- Closes the outer end of an actuator's hollow push rod against water and dirt, and keeps its wall round where the bracket pin passes.
- Rod: 6061 aluminium, 20 mm outside, bored 16.5 mm JS7 (±0.009 mm) for the last 16 mm, 16 mm beyond that.
- Pin: 6 or 6.35 mm, square through the rod, 9.5 mm from its end. The rod's own wall carries the thrust, 1,900 N at most.
- Inside, a screw head comes to 17.4 mm from the rod's end at full overrun.
- Outdoors, -20 to +75 °C, no service.
- One per actuator, 50,000 a year.

With the pin's load in the rod's wall, this part only has to stay in place, seal and support. It is turned from the rod's own alloy, so the fit stays the same from -20 to +75 °C.

It is 16.54 mm in diameter for a 16.5 mm bore. The 0.04 mm press holds it without glue or a screw. The plug is turned to js7, also ±0.009 mm, so the press stays between 0.022 and 0.058 mm. The inner end tapers by 0.4 mm in radius over 1 mm, to start it straight.

At 16 mm long it fills the bored seat and stays 1.4 mm clear of the screw head.

The cross hole is 7.5 mm, wider than the pin needs. The pin then never touches the plug, and the plug may sit about 4° off when pressed in. Behind the hole 2.75 mm of solid metal closes the rod.

The model, in FreeCAD:

```python
"""Rod plug; z = 0 is its inner end, and its outer end, at z = PLUG_L, lies flush with the rod's end."""

import FreeCAD as App
import Part
from FreeCAD import Vector

PIN_EDGE = 9.5
ROD_D = 20
PLUG_SEAT, PLUG_PRESS, PLUG_L = 16.5, 0.04, 16
PLUG_HOLE = 7.5

r = (PLUG_SEAT + PLUG_PRESS) / 2
plug = Part.makeCone(r - 0.4, r, 1)
plug = plug.fuse(Part.makeCylinder(r, PLUG_L - 1, Vector(0, 0, 1))).removeSplitter()
plug = plug.cut(
    Part.makeCylinder(PLUG_HOLE / 2, 2 * ROD_D, Vector(0, -ROD_D, PLUG_L - PIN_EDGE), Vector(0, 1, 0))
)

result = plug
Part.show(result)
```
